- Front rest of a tipping ball hopper. It comes down on an aluminium frame rail each time the hopper has been emptied, and carries it while driving.
- Datum: the machine's middle and the rail's top face.
- The hopper's side plate has its outer face at 511 mm. An M8 bolt sticks out of it level, 16 mm above the rail.
- The rail's top is flat from 521 to 553 mm.
- Full, the hopper presses with 65 N m about a pivot 220 mm behind, shared by two rests; double it for bumps.
- It should land quietly and not wear a groove in the rail.
- Rain and grit. 300 a year.

Each rest carries 65 / 0.22 / 2 = 148 N, or 295 N on a bump. Metal on the aluminium rail would clatter and wear it, and rubber would let the hopper bob. Acetal is quiet, hard enough and takes up almost no water.

A plain round bobbin is enough. The bolt's height sets its diameter at 32 mm. If one side wears, you loosen the bolt and turn it to a fresh line. At 42 mm long it reaches the end of the rail's flat and touches along about 30 mm. There the bump makes a contact pressure of roughly 25 MPa, well under what acetal bears.

It is turned from rod and bored 8.5 mm for the bolt. Chamfers of 1.5 mm keep its rims from chipping.

The model, in CadQuery:

```python
"""Buffer.

The origin is on the bolt's axis at the outer face of the hopper's side plate, 511 mm from the machine's middle and
16 mm above the rail. z runs level along the bolt, away from the hopper.
"""

import cadquery as cq

BUFFER_D = 32
BUFFER_HOLE = 8.5
BUFFER_L = 42

d = BUFFER_D
hole = BUFFER_HOLE
length = BUFFER_L
edge = 1.5

spacer = (
    cq.Workplane("XY")
    .circle(d / 2)
    .extrude(length)
    .faces("<Z or >Z")
    .chamfer(edge)
    .faces(">Z")
    .workplane()
    .hole(hole)
)

result = spacer
```
